Small part, simple job: it goes under the brake spring of a wire spool's hub on a welding robot.

The hub is plastic and turns slowly round a fixed 20 mm spindle. Inside it is a 29 mm bore, which ends at a flat shoulder with a 20.2 mm hole. The spring is 27 mm outside, wound from 3 mm wire with closed but unground ends. It presses toward the shoulder with 170 N and stands still while the hub turns, so its end would wear a groove in the plastic.

Your part lies loose between spring and shoulder. It must drop in by hand and not touch the spindle hard. The spring is set for 2 mm between its end and the shoulder. Damp and welding dust get in, and nobody will oil it. One per robot, 300 a year.

The spring's end touches over a short arc only, so what is needed is a hard, flat face that spreads 170 N over the plastic. A plain disc of 304 stainless does it and will not rust without oil. It is laser-cut from 2 mm sheet and tumbled, so that no burr cuts into the shoulder.

The outside is 28.5 mm, 0.25 mm clear of the bore all round: it drops in by hand and stays centred under the 27 mm spring. The hole is 20.6 mm, which leaves 0.3 mm round the spindle. As the outer gap is the smaller, the hub guides the washer; with the hub's own 0.1 mm of play it can at worst brush the spindle.

Its face on the shoulder is about 305 mm², so the plastic sees 170 / 305 = 0.6 MPa on average. Under the short arc it sees more: if a quarter of the face, 76 mm², carried everything, that would be 170 / 76 = 2.2 MPa, still too little for creep to matter. The washer may turn with the hub or stand still with the spring; either way the spring's end never rubs on the plastic.

The model, in CadQuery:

```python
"""Thrust washer."""

import cadquery as cq

HUB_BORE = 29

# under the spring
result = cq.Workplane("XY").circle((HUB_BORE - 0.5) / 2).circle(20.6 / 2).extrude(2)
```
